The moving end of a small drag chain has to be fixed to a lift carriage that travels at 1 m/s in an indoor robot, of which 1,000 are built a year. The carriage offers the edge of an 8 mm plate with two M3 threads on its midline, 12.5 mm apart in height. The chain's end piece is 14 mm wide and has a flat back square to that edge, 14 mm behind the midline; its two M3 screws sit 7.5 mm out from the edge, 10 and 18 mm above the lower thread, and are driven from the chain's side with no room for a loose nut behind, while the chain pulls with less than 10 N.

Two faces at right angles and a pull of under 10 N call for a plain angle: 1.5 mm DC01 sheet, laser-cut, bent once and zinc plated. The foot is 18 mm long and lies on the plate's edge. The upright is 15 mm high and takes the chain's end on its outer face. A width of 28 mm covers both pairs of screws, which are offset in height.

Sheet of 1.5 mm is too thin for a useful M3 thread, so the upright has 4.2 mm holes for self-clinching nuts. They stay in place while the screws are driven from the other side.

Those holes end only 2.4 mm from the bend, where bending would pull them oval. They are drilled in a jig after bending, while the foot's clearance holes are cut with the outline.

CAD program (CadQuery, mm):

```python
"""Chain bracket, drawn lying on its foot: z points out from the plate's edge and y up the carriage, from 10 mm above the lower thread."""

import cadquery as cq

CLEARANCE = {3: 3.4, 4: 4.5, 5: 5.5, 6: 6.6}
CLINCH_HOLE = 4.2
PANEL_T = 1.5
CHAMBER_BACK = 32
RAIL_SEAT = -22
BLOCK_H = 24
CHAIN_X = 49.5
CHAIN_R = 28
CHAIN_END_Z = 4
CHAIN_HOLES = (5, 13)
CHAIN_FIXED_Y = CHAMBER_BACK - 6
CHAIN_MOVING_Y = CHAIN_FIXED_Y - 2 * CHAIN_R
SLED_BACK = RAIL_SEAT - BLOCK_H
SLED_W = 84
SLED_T = 8
SLED_FRONT = SLED_BACK - SLED_T
CHAIN_BRACKET_FROM, CHAIN_BRACKET_Z = -5, (-1, 11.5)


def clear(m, depth, at):
    return cq.Workplane("XY").pushPoints(at).circle(CLEARANCE[m] / 2).extrude(depth)


def clinched(t, at):
    """Holes for self-clinching nuts in the upright of an angle."""
    return cq.Workplane("YZ").pushPoints(at).circle(CLINCH_HOLE / 2).extrude(-t)


def angle_piece(foot, upright, width, t):
    """Sheet bent square, inside radius t: the foot lies on z = 0 toward -x, the upright's outer face is x = 0."""
    return (
        cq.Workplane("XZ")
        .polyline([(-foot, 0), (0, 0), (0, upright), (-t, upright), (-t, t), (-foot, t)])
        .close()
        .extrude(width / 2, both=True)
        .edges(cq.selectors.NearestToPointSelector((0, 0, 0)))
        .fillet(2 * t)
        .edges(cq.selectors.NearestToPointSelector((-t, 0, t)))
        .fillet(t)
    )


CHAIN_BRACKET = (CHAIN_MOVING_Y - 6 - SLED_FRONT, CHAIN_X + 7.5 - SLED_W / 2, 28, PANEL_T)
CHAIN_BRACKET_MID = CHAIN_BRACKET_FROM + CHAIN_BRACKET[2] / 2
CHAIN_BRACKET_HOLES = {
    "foot": clear(3, PANEL_T, [(SLED_T / 2 - CHAIN_BRACKET[0], z - CHAIN_BRACKET_MID) for z in CHAIN_BRACKET_Z]),
    "chain": clinched(PANEL_T, [(CHAIN_END_Z + z - CHAIN_BRACKET_MID, CHAIN_X - SLED_W / 2) for z in CHAIN_HOLES])}
blank = angle_piece(*CHAIN_BRACKET)

result = blank.cut(CHAIN_BRACKET_HOLES["foot"]).cut(CHAIN_BRACKET_HOLES["chain"])
```
